- Holds a pump and its motor face to face, in line, and hangs both under a drone's equipment plate.
- Datum: the shaft axis, midway between the two flanges, which are 50 mm apart.
- Motor and pump: flanges 78 mm square, spigots 59.95 mm across and 3 mm long, 6.6 mm holes at ±31 by ±31 mm. Shafts of 14 mm meet in a rigid coupling 28 mm across and 40 mm long, with set screws 11 mm either side of the middle that must be reached from below.
- Above: a hanger plate on rubber mounts, its underside 76 mm over the axis, with holes for M5 at ±10 mm across the shaft and ±16 mm along it.
- Between them, 53 to 61 mm over the axis, the equipment plate has a slot 44 mm across the shaft and 58 mm along it.
- Load: 10 N m peak, and about 3.5 kg of pump and motor.
- Spray; 60 a year.

Alignment decides this part, because a rigid coupling forgives little. One 60 mm bore runs right through and is finished in a single pass, so both spigots sit on the same axis with 0.05 mm of play.

I mill it from 6061 block; 60 a year don't pay for a casting pattern. The body is 78 mm square to match the flanges, and leaves 9 mm of wall at the sides. Four 6.6 mm holes go straight through, so one set of long bolts clamps motor, lantern and pump together.

A neck 36 mm wide rises through the slot with 4 mm to spare on every side, enough for the rubber mounts to move. Its top has four M5 threads, 14 mm deep. A window through the neck takes out metal and leaves two 6 mm legs. The motor's and pump's flanges reach 39 mm over the axis, and would close the ends of a deeper window: with its floor at 36 mm, spray would stand in it 3 mm deep. So the floor is at 39 mm, level with the flanges, and spray runs off over them; the window is 18 mm high, which still takes its 8.5 mm corners.

Two 10 mm holes in the underside let a key reach the coupling's set screws.

CAD program (CadQuery, mm):

```python
"""Pump lantern."""

import cadquery as cq

SIDES = (-1, 1)
CLEAR = {3: 3.4, 4: 4.5, 5: 5.5, 6: 6.6}  # ISO 273 clearance holes
LEAD_IN = 0.5
BAR_D = 20
RAIL_Z = 221
CLAMP_BACK = 4
CLAMP_H = BAR_D / 2 + CLAMP_BACK
CRADLE_Z = RAIL_Z + CLAMP_H
CRADLE_T = 8
CRADLE_TOP = CRADLE_Z + CRADLE_T
PUMP_AT = (315, -40, 182)
LANTERN_L = 50
LANTERN_HALF = 39
LANTERN_BORE = 60
LANTERN_NECK = 18
PUMP_BOLT = 31
LANTERN_WINDOW = (-12, 12), (LANTERN_HALF, 57)  # its floor is level with the flanges, so that spray runs off
MOUNT_H = 15
HANGER_SCREWS = [(x * 10, y * 16) for x in SIDES for y in SIDES]
COUPLING_SCREW = 11

LANTERN_TOP = CRADLE_TOP + MOUNT_H - PUMP_AT[2]


def make_pump_lantern():
    """One bore pilots both the motor and the pump."""
    half, neck = LANTERN_HALF, LANTERN_NECK
    lantern = (
        cq.Workplane("XZ", origin=(0, LANTERN_L / 2, 0))
        .polyline([(-half, -half), (half, -half), (half, half), (neck, half), (neck, LANTERN_TOP),
                   (-neck, LANTERN_TOP), (-neck, half), (-half, half)])
        .close()
        .extrude(LANTERN_L)
    )
    lantern = (
        lantern.edges("|Y")
        .edges(cq.selectors.BoxSelector((-neck - 1, -1, half - 1), (neck + 1, 1, half + 1)))
        .fillet(8.5)
    )
    lantern = lantern.edges("|Y and (<X or >X)").fillet(9)

    (x0, x1), (z0, z1) = LANTERN_WINDOW
    window = (
        cq.Workplane("XZ", origin=(0, LANTERN_L / 2, 0))
        .center((x0 + x1) / 2, (z0 + z1) / 2)
        .rect(x1 - x0, z1 - z0)
        .extrude(LANTERN_L)
        .edges("|Y")
        .fillet(8.5)
    )
    lantern = lantern.cut(window)

    lantern = lantern.faces("<Y").workplane(origin=(0, 0, 0)).hole(LANTERN_BORE)
    lantern = lantern.edges("%CIRCLE").edges(cq.selectors.RadiusNthSelector(-1)).chamfer(LEAD_IN)

    return (
        lantern
        # for the key of the coupling's set screws
        .faces("<Z").workplane(origin=(0, 0, 0))
        .pushPoints([(0, side * COUPLING_SCREW) for side in SIDES])
        .hole(10, 14)
        .faces("<Y").workplane(origin=(0, 0, 0))
        .rarray(2 * PUMP_BOLT, 2 * PUMP_BOLT, 2, 2)
        .hole(CLEAR[6])
        .faces(">Z").workplane(origin=(0, 0, 0))
        .pushPoints(HANGER_SCREWS)
        .hole(5, 14)
    )


result = make_pump_lantern()
```
